- Closes the sensor bay under the nose of a 25 kg survey drone. Each customer's sensor may need its own opening cut in it.
- Datum: nose tip; y aft, x from the centreline.
- Opening in the fuselage shell: starts at y 36; half width 51 at y 74, 92 at y 184, 106 at y 312, where it ends straight across. The panel lies flush in it.
- Fuselage form: half width 88 and depth 69 at y 100; 121 and 90 at y 250.
- A rim fixed to the shell reaches 8 mm inside the opening's edge all round.
- A hook is bonded inside, from 13 mm behind the front seam.
- Two bought spring latches inside, at x ±93, y 289. Each has a 2 mm lever that comes out through the panel and moves 8 mm forward, and M2 screws 13 mm ahead of the lever and 9 mm behind it.
- Air load about 25 N at 30 m/s. Sun, dust, -10 to 45 °C.
- 60 a year, plus spares.

The panel has to continue a double-curved fuselage, weigh little and be cheap enough to cut up for each sensor. I vacuum-form it from ASA in a hollow mould, so that the visible face takes the mould's surface. Then I rout the outline, drill it and paint it. ASA stands the sun.

The wall is 1.3 mm. The rim backs the whole edge, so the panel needs no flange or ribs of its own.

The outline stands 0.8 mm inside the opening, seen from below, which leaves an even seam for paint and for the scatter of formed parts. The rear corners are rounded.

Each latch lever gets a slot 3 mm wide and 11 mm long: 8 mm of travel, the 2 mm lever, and 0.5 mm free at each side and end. The M2 latch screws pass 2.4 mm holes. Two 2 mm breather holes in each side complete it.

The part in build123d (millimetres):

```python
"""Belly panel."""

import functools
import math
from bisect import bisect
from build123d import *

FILM = 0.15
SEAM = 0.8  # gap round hatches and panels
DRAFT = 3
CHINE_Z, INCIDENCE, BELLY_Z = 263, 1.5, 166
HULL_WALL = 1.3


def keel(y):
    """Depth of the level belly under the sloping chine."""
    return (CHINE_Z - BELLY_Z) / math.cos(math.radians(INCIDENCE)) - y * math.tan(math.radians(INCIDENCE))


HULL_ROWS = [(0, 0, 0, 0), (10, 26, 37, 18), (45, 57, 80, 45), (100, 88, 110, 69), (180, 112, 133, 86), (250, 121, 139, 90),
             *[(y, half, high, keel(y)) for y, half, high in [(300, 124, 139), (340, 125, 136), (400, 125, 128), (470, 123, 118), (560, 121, 106), (680, 120, 96), (780, 119, 93), (870, 117, 91), (935, 113, 88), (955, 110, 86)]],
             (1000, 100, 80, 67), (1038, 80, 66, 48), (1065, 46, 41, 22), (1075, 0, 0, 0)]
HULL_FULLNESS = 2.2
BILGE = [(1, 0), (0.8, 0.5), (0.62, 1), (0.55, 1), (0.42, 1)]  # control points of the lower side, as shares of half width and depth
FRONT_HATCH = [(0, 52), (34, 63), (58, 96), (80, 158), (92, 220), (97, 280), (96, 325), (86, 362), (64, 405), (32, 449), (0, 462)]
REAR_HATCH = [(0, 712), (42, 714), (71, 729), (82, 762), (84, 800), (77, 855), (54, 907), (26, 934), (0, 940)]
BELLY_PANEL = [(0, 36), (29, 47), (51, 74), (73, 120), (92, 184), (102, 252), (106, 312)]
OPENINGS = {1: {"front hatch": FRONT_HATCH, "rear hatch": REAR_HATCH}, -1: {"belly panel": BELLY_PANEL}}
PANEL_CORNER = 5
LATCH_BACK = 23
LATCH_TRAVEL = 8
LATCH_SLOT = 3
BELLY_LATCH_T = 0.33
LATCH_SCREW_Y = (-13, 9)
BREATHERS, BREATHER_D = [(211, 0.285), (240, 0.265)], 2  # in each side of the belly panel: station, share of the side
WING_FOIL = {1: (0.096, 0.35, 0.78), -1: (0.035, 0.16, 0.34)}
TRAILING_SHARE, TRAILING_LEAST = 0.0023, 0.48  # half thickness of the trailing edge
ROOT_X, ROOT_NOSE, ROOT_CHORD = 210, 500, 390
STUB_ROWS = [(55, 40, 0), (115, 44, 0.8), (125, 44, 1.1), (122, 37, 1.1), (118, 20, 1.1), (120, 2, 1.1), (150, 0, 0.6), (188, 0, 0), (ROOT_X + 10, 0, 0)]
STUB_FLANK, STUB_SWELL = 120, {"nose": 2, "tail": 1.9, 1: 1, -1: 0.45}
HATCH_KNUCKLE = 2.5
HATCH_SCREW = (8, 12.5)
SIDES = (1, -1)
CUT, KEEP = Mode.SUBTRACT, Mode.INTERSECT


def faired(rows):
    """A smooth function through rows (place, sizes...) that never overshoots them."""
    places = [r[0] for r in rows]
    rates = [[(v - u) / (b[0] - a[0]) for u, v in zip(a[1:], b[1:])] for a, b in zip(rows, rows[1:])]
    slopes = [rates[0], *([2 * p * q / (p + q) if p * q > 0 else 0 for p, q in zip(a, b)] for a, b in zip(rates, rates[1:])), rates[-1]]

    def sizes(place):
        k = min(max(bisect(places, place) - 1, 0), len(rows) - 2)
        h = places[k + 1] - places[k]
        t = (place - places[k]) / h
        return [(1 + 2 * t) * (1 - t) ** 2 * a + t * (1 - t) ** 2 * h * p + t * t * (3 - 2 * t) * b + t * t * (t - 1) * h * q
                for a, b, p, q in zip(rows[k][1:], rows[k + 1][1:], slopes[k], slopes[k + 1])]
    return sizes


def round_ended(rows):
    """The same for a body whose rows close to nothing at both ends, where it is domed."""
    def angle(y):
        return math.acos(min(max(1 - 2 * (y - rows[0][0]) / (rows[-1][0] - rows[0][0]), -1), 1))
    sizes = faired([(angle(r[0]), *r[1:]) for r in rows])
    return lambda y: sizes(angle(y))


def bezier(rows, u):
    n = len(rows) - 1
    return [sum(math.comb(n, k) * u ** k * (1 - u) ** (n - k) * value for k, value in enumerate(column)) for column in zip(*rows)]


def spread(first, last, count):
    return [first + (last - first) * k / (count - 1) for k in range(count)]


hull_sizes = round_ended(HULL_ROWS)
ARCH_RUNS = [spread(0, 1, 17)]
BELLY_RUNS = [spread(0, 1, 8), [1, 2], spread(2, 3, 8)]


def arch(t, half, high, fullness):
    """A point of a full, drafted half oval; t runs from 0 to 1."""
    c, s = math.cos(math.pi * t), math.sin(math.pi * t)
    r = (abs(c) ** fullness + abs(s) ** fullness) ** (-1 / fullness)
    return half * r * c * (1 - math.radians(DRAFT) * r * s), high * r * s


def ordinate(t, chord, height, crest, straight):
    """A point on one side of an aerofoil: t 0 to 1 is its elliptic nose, to 2 its crown, to 3 its straight run."""
    if t < 1:
        start = math.radians(DRAFT)
        turn = start + (math.pi / 2 - start) * t
        return chord * crest * (1 - math.cos(turn) / math.cos(start)), chord * height * (math.sin(turn) - math.sin(start)) / (1 - math.sin(start))
    crown, run = straight - crest, 1 - straight
    fall = (chord * height - max(chord * TRAILING_SHARE, TRAILING_LEAST)) / (crown ** 2 + 2 * crown * run)
    on_crown, on_run = crown * min(t - 1, 1), run * max(t - 2, 0)
    return chord * (crest + on_crown + on_run), chord * height - fall * (on_crown ** 2 + 2 * crown * on_run)


def hull_spot(side, y, t):
    half, high, deep = hull_sizes(y)
    if side > 0:
        x, z = arch(t, half, high, HULL_FULLNESS)
        return x, y, z
    if 1 < t < 2:
        return half * BILGE[-1][0] * (3 - 2 * t), y, -deep
    u = min(t, 3 - t)
    across, down = bezier(BILGE, u)
    return math.copysign(half * across, 1.5 - t), y, -deep * down


def flank(side, y, z):
    """Half width of the fuselage, z above or below the chine."""
    half, high, deep = hull_sizes(y)
    if side < 0:
        return half * (1 - (1 - BILGE[1][0]) / BILGE[1][1] * z / deep)
    return half * (1 - abs(z / high) ** HULL_FULLNESS) ** (1 / HULL_FULLNESS) * (1 - math.radians(DRAFT) * z / high)


def stub_spot(side, u, t):
    x, swell, wrap = bezier(STUB_ROWS, u)
    nose, chord = ROOT_NOSE - swell * STUB_SWELL["nose"], ROOT_CHORD + swell * (STUB_SWELL["nose"] + STUB_SWELL["tail"])
    y, z = ordinate(t, chord, (ROOT_CHORD * WING_FOIL[side][0] + swell * STUB_SWELL[side]) / chord, *WING_FOIL[side][1:])
    return x - wrap * (STUB_FLANK - flank(side, nose + y, z)), nose + y, side * z


def below(spot, side, u, t, inset):
    """The point inset under the surface."""
    a = [p - q for p, q in zip(spot(side, u + 0.01, t), spot(side, u - 0.01, t))]
    b = [p - q for p, q in zip(spot(side, u, t + 0.001), spot(side, u, t - 0.001))]
    normal = [a[i - 2] * b[i - 1] - a[i - 1] * b[i - 2] for i in range(3)]
    return [p - inset * n / math.copysign(math.hypot(*normal), side * normal[2]) for p, n in zip(spot(side, u, t), normal)]


def sunk(spot, side, station, t, inset):
    """The same, kept in the plane of its station where the sections are flat."""
    x, y, z = below(spot, side, station, t, inset)
    if spot is stub_spot:
        return Vector(x if 0 < station < 1 else bezier(STUB_ROWS, station)[0] + inset, y, z)
    u = station
    for _ in range(3 if inset else 0):
        u += station - y
        x, y, z = below(spot, side, u, t, inset)
    return Vector(x, station, z)


def edges_through(runs):
    return [Edge.make_spline(run, parameters=list(range(len(run)))) if len(run) > 2 else Edge.make_line(*run) for run in runs]


def lines_through(*corners):
    return [Edge.make_line(a, b) for a, b in zip(corners, corners[1:])]


def skirted(runs, side, depth):
    """A half section, closed by a drafted skirt that reaches past the parting."""
    first, last = runs[0][0], runs[-1][-1]
    out = (last - first).normalized() * 0.3
    low = [Vector(p.X, p.Y, -side * depth) for p in (last + out, first - out)]
    return Wire(edges_through(runs) + lines_through(last, *low, first))


def half_body(spot, side, stations, runs, inset):
    return Solid.make_loft([skirted([[sunk(spot, side, s, t, inset) for t in run] for run in runs], side, 1 + 1.5 * inset + 0.4 * (spot is hull_spot)) for s in stations])


def stations_of(rows, inset, count):
    """Stations that close up toward the domed ends."""
    first, last = rows[0][0] + 1.15 * inset, rows[-1][0] - 1.15 * inset
    return [first + (last - first) * (1 - math.cos(turn)) / 2 for turn in spread(0.03, math.pi - 0.03, count)]


@functools.cache
def hull_form(side, inset=0):
    return half_body(hull_spot, side, stations_of(HULL_ROWS, inset, 36), ARCH_RUNS if side > 0 else BELLY_RUNS, inset)


def on_hull(side, y, t, inset):
    """A frame on the fuselage: z outward, y aft."""
    aft = sunk(hull_spot, side, y + 8, t, inset) - sunk(hull_spot, side, y - 8, t, inset)
    out = aft.cross(sunk(hull_spot, side, y, t + 0.01, inset) - sunk(hull_spot, side, y, t - 0.01, inset)) * side
    return Plane(sunk(hull_spot, side, y, t, inset), aft.cross(out), out).location


def beside_seam(half, more, slope=lambda at, outward: 0):
    """Points in plan that lie by more outside an opening, measured along a skin of that slope."""
    closed = half[-1][0] == 0
    line = Edge.make_spline([Vector(p) for p in [(-x, y) for x, y in half[len(half) - 1 - closed:0:-1]] + half], periodic=closed)

    def moved(at, outward):
        return at + outward * (more / math.hypot(1, slope(at, outward)))
    points = [moved(line.position_at(s), line.tangent_at(s).cross(Vector(0, 0, 1))) for s in spread(0, 1, 49)[:49 - closed]]
    end = moved(line.position_at(1) + Vector(0, more), Vector(1, 0))
    return points if closed else [Vector(-end.X, end.Y), *points[2:-2], end]


def face_round(half, points, corner):
    if half[-1][0] == 0:
        ring = Edge.make_spline(points, periodic=True)
        return Face(Wire([Edge.make_spline([ring.position_at(s) for s in spread(k / 6, (k + 1) / 6, 9)], [ring.tangent_at(k / 6), ring.tangent_at((k + 1) / 6)], scale=False) for k in range(6)]))
    face = Face(Wire([Edge.make_spline(points), Edge.make_line(points[-1], points[0])]))
    return face.fillet_2d(max(corner, 1), face.vertices())


def opening(half, more=0):
    """An opening's outline, grown by more."""
    return face_round(half, beside_seam(half, more), PANEL_CORNER + more)


def shaft_of(half, more=0):
    return Solid.extrude(Pos(0, 0, -200) * opening(half, more), (0, 0, 400))


def bar(d, start, end):
    way = Vector(end) - Vector(start)
    return Solid.make_cylinder(d / 2, way.length, Plane(start, z_dir=way))


LINING = HULL_WALL + FILM  # depth of what is bonded inside the shells
LATCHES = [on_hull(1, FRONT_HATCH[-1][1] - LATCH_BACK, 0.5, LINING), on_hull(1, REAR_HATCH[0][1] + LATCH_BACK, 0.5, LINING) * Rot(0, 0, 180),
           *[on_hull(-1, BELLY_PANEL[-1][1] - LATCH_BACK, t, LINING) for t in (BELLY_LATCH_T, 3 - BELLY_LATCH_T)]]
HATCH_AXIS = on_hull(1, REAR_HATCH[-1][1] - SEAM / 2, 0.5, 0) * Pos(0, 0, HATCH_KNUCKLE)
HATCH_SCREWS = {way: [HATCH_AXIS * Pos(side * HATCH_SCREW[0], way * HATCH_SCREW[1], -HATCH_KNUCKLE) for side in SIDES] for way in SIDES}  # in the shell, in the hatch
HATCH_LATCHES = {"front hatch": LATCHES[:1], "rear hatch": LATCHES[1:2], "belly panel": LATCHES[2:]}


def latch_outline():
    with BuildSketch() as sketch, Locations((0, -LATCH_TRAVEL / 2)):
        SlotCenterToCenter(LATCH_TRAVEL, LATCH_SLOT, rotation=90)
    return sketch.sketch.face()


@functools.cache
def hull_layer(side, outer, inner):
    return hull_form(side, outer).cut(hull_form(side, inner))


def hatch_holes(name):
    """Places and diameters, for the latches' and the hinge's screws and the breathers."""
    more = {"rear hatch": [(at, 2.4) for at in HATCH_SCREWS[-1]], "belly panel": [(on_hull(-1, y, across, 0), BREATHER_D) for y, t in BREATHERS for across in (t, 3 - t)]}
    return [(at * Pos(0, y, LINING), 2.4) for at in HATCH_LATCHES[name] for y in LATCH_SCREW_Y] + more.get(name, [])


side = -1
name = "belly panel"

cutters = [at * Solid.extrude(Pos(0, 0, -5) * latch_outline(), (0, 0, 10)) for at in HATCH_LATCHES[name]]
cutters += [at * bar(d, (0, 0, -5), (0, 0, 5)) for at, d in hatch_holes(name)]
with BuildPart() as part:
    add(hull_layer(side, 0, HULL_WALL))
    add(shaft_of(OPENINGS[side][name], -SEAM), mode=KEEP)
    add(cutters, mode=CUT)

result = part.part
```
